Output shaft of a 7.9 kW servo motor, 3,000 a year. Stations are in mm from the mounting face, positive to the rear.

- Customer's coupling: 32 k6, plain, ending at −80, with an M12 threaded centre 28 deep.
- Front bearing, 35 × 17, at 12 to 29, held both ways. Rear bearing, 25 × 15, at 321.5 to 336.5.
- Rotor sleeves and end rings, bore 40, at 39 to 258, shrunk on from the rear.
- Brake hub, bore 30, at 265.5 to 285.5, with a key 8 × 7 × 18; 41 N m.
- The brake's magnet surrounds the shaft from 296 to 322, bore 31.5.
- Encoder: spigot 8 mm diameter, 6 long, and an M4 screw, in the end at 344.
- Worst load: 1,500 N sideways at −40 with 81 N m.
- 3,800 rpm, 130 °C.

Every neighbour has to slide on from one end, so the diameters rise from both ends to a single 45 mm collar at 29 to 39. Its front is the bearing's shoulder, its rear the stop for the rotor. Behind it the shaft steps down through 40, 35, 30, 25 and 18 mm.

A circlip groove, 33 mm diameter and 1.6 mm wide, holds the front bearing from the other side. It is the weakest section: 1,500 N × 52 mm = 78 N m gives 22 N/mm² of bending, and with 81 N m of torque 30 N/mm² combined. The shaft turns under the sideways load, so the bending reverses at every turn and fatigue is the measure, not yield. Even tripled for the notch, to 90 N/mm², it is far below the 300 N/mm² or so that 42CrMo4 endures in a turned shaft of this size.

The shaft is turned from both ends and its seats are ground. Each inside corner at its shoulders has a radius of 0.4 mm, since no wheel can grind a sharp one and cracks would start there; the chamfers of the bearings, end ring and brake hub, 0.5 mm or more, clear it. The rotor seat is 40.05 mm for the shrink fit, the hub seat 30.05 mm with a keyway 4 mm deep. An 8 mm bore and an M4 thread in the rear end take the encoder.

CAD program (build123d, mm):

```python
"""Shaft."""

from functools import cache
from math import radians, tan
from build123d import *

LEAD_IN = 0.5
CORNER_R = 0.4  # the grinding wheel's corner; the chamfers of the pieces that stand against the shoulders clear it
PITCH = {3: 0.5, 4: 0.7, 5: 0.8, 6: 1, 12: 1.75}
TAP_RUN_OUT = 3
FORWARD = Rot(0, 180, 0)
FRONT_BORE = 35
FRONT_W = 17
FRONT_BEARING_AT = 12
SHAFT_CLIP_GROOVE_D = 33
SHAFT_CLIP_GROOVE_W = 1.6
REAR_BORE = 25
REAR_W = 15
REAR_BEARING_AT = 321.5
STACK_AT = 47
SHAFT_D, SHAFT_OUT, SHOULDER_AT = 32, 80, -3
END_THREAD_D, END_THREAD_L, END_RECESS_D, END_RECESS_L, END_CONE_D = 12, 28, 13, 5, 15.5
COLLAR_D, SEAT_D, NECK_D, HUB_SEAT_D, STUB_D = 45, 40, 35, 30, 18
SEAT_END_AT, SHAFT_END_AT, ENCODER_TAP_DEPTH = 259, 344, 20
PRESS, BEARING_PRESS = 0.05, 0.01
HUB_KEY = (8, 7, 18, 4)  # DIN 6885 A: width, height, length, depth in the shaft
BALANCE_T = 8
HUB_L = 20
HUB_AT = 265.5
HUB_KEY_AT = HUB_AT + HUB_L / 2
ENCODER_SPIGOT_D = 8
ENCODER_SPIGOT_L = 6


def outline(corners, plane=Plane.XY):
    """A polygon through (x, y), or (x, y, radius) where the corner is rounded."""
    twice_area = sum(a[0] * b[1] - a[1] * b[0] for a, b in zip(corners, [*corners[1:], corners[0]]))
    with BuildSketch(plane) as shape:
        Polygon(*[c[:2] for c in corners[:: 1 if twice_area > 0 else -1]], align=None)
        for x, y, *radius in corners:
            if radius and radius[0]:
                fillet(shape.vertices().sort_by_distance((x, y, 0))[0], radius[0])
    return shape.sketch


def half_section(*corners):
    """The section (radius, z) of a turned shape."""
    return outline(corners, Plane.XZ)


def ring_section(bore, outside, z0, z1):
    return half_section((bore / 2, z0), (outside / 2, z0), (outside / 2, z1), (bore / 2, z1))


@cache
def tapped_hole(d, depth):
    """A metric thread down from z = 0, and the tap drill's hole below it."""
    drill = (d - PITCH[d]) / 2
    with BuildPart() as hole:
        revolve(half_section((0, 0), (d / 2, 0), (d / 2, -depth), (drill, -depth), (drill, -depth - TAP_RUN_OUT), (0, -depth - TAP_RUN_OUT)), Axis.Z)
    return hole.part


def shaft_steps():
    """Each diameter of the shaft, and the station where it ends."""
    return [(SHAFT_D + BEARING_PRESS, SHOULDER_AT), (FRONT_BORE + BEARING_PRESS, FRONT_BEARING_AT + FRONT_W), (COLLAR_D, STACK_AT - BALANCE_T), (SEAT_D + PRESS, SEAT_END_AT),
            (NECK_D, HUB_AT), (HUB_SEAT_D + PRESS, REAR_BEARING_AT), (REAR_BORE + BEARING_PRESS, REAR_BEARING_AT + REAR_W + 1), (STUB_D, SHAFT_END_AT)]


def shaft_corners():
    """The shaft's outside as (radius, z), with a lead-in on every step and a rounded corner at its foot."""
    corners, start, before = [], -SHAFT_OUT, 0
    steps = shaft_steps()
    for (d, end), (after, _) in zip(steps, [*steps[1:], (0, 0)]):
        r = d / 2
        corners += [(r - LEAD_IN, start), (r, start + LEAD_IN)] if d > before else [(r, start, CORNER_R)]
        corners += [(r, end - LEAD_IN), (r - LEAD_IN, end)] if d > after else [(r, end, CORNER_R)]
        start, before = end, d
    return corners


@cache
def make_shaft():
    front, cone = -SHAFT_OUT, (END_CONE_D - END_RECESS_D) / 2 / tan(radians(30))
    with BuildPart() as shaft:
        revolve(half_section((0, front), *shaft_corners(), (0, SHAFT_END_AT)), Axis.Z)
        revolve(ring_section(SHAFT_CLIP_GROOVE_D, COLLAR_D, FRONT_BEARING_AT - SHAFT_CLIP_GROOVE_W, FRONT_BEARING_AT), Axis.Z, mode=Mode.SUBTRACT)
        # Threaded centre
        revolve(half_section((0, front), (END_CONE_D / 2, front), (END_RECESS_D / 2, front + cone), (END_RECESS_D / 2, front + END_RECESS_L), (0, front + END_RECESS_L)),
                Axis.Z, mode=Mode.SUBTRACT)
        with Locations(Pos(0, 0, front) * FORWARD):
            add(tapped_hole(END_THREAD_D, END_THREAD_L), mode=Mode.SUBTRACT)
        # Seat and thread for the encoder
        with Locations((0, 0, SHAFT_END_AT)):
            CounterSinkHole(ENCODER_SPIGOT_D / 2, ENCODER_SPIGOT_D / 2 + 1, ENCODER_SPIGOT_L + 1, 60)
            Hole(ENCODER_SPIGOT_D / 2 - 0.1, ENCODER_SPIGOT_L + 1.5)
            add(tapped_hole(4, ENCODER_TAP_DEPTH), mode=Mode.SUBTRACT)
        # Keyway for the brake hub
        width, height, length, depth = HUB_KEY
        with BuildSketch(Plane((HUB_SEAT_D / 2 - depth, 0, HUB_KEY_AT), x_dir=(0, 0, 1), z_dir=(1, 0, 0))):
            SlotOverall(length, width)
        extrude(amount=height, mode=Mode.SUBTRACT)
    return shaft.part


result = make_shaft()
```
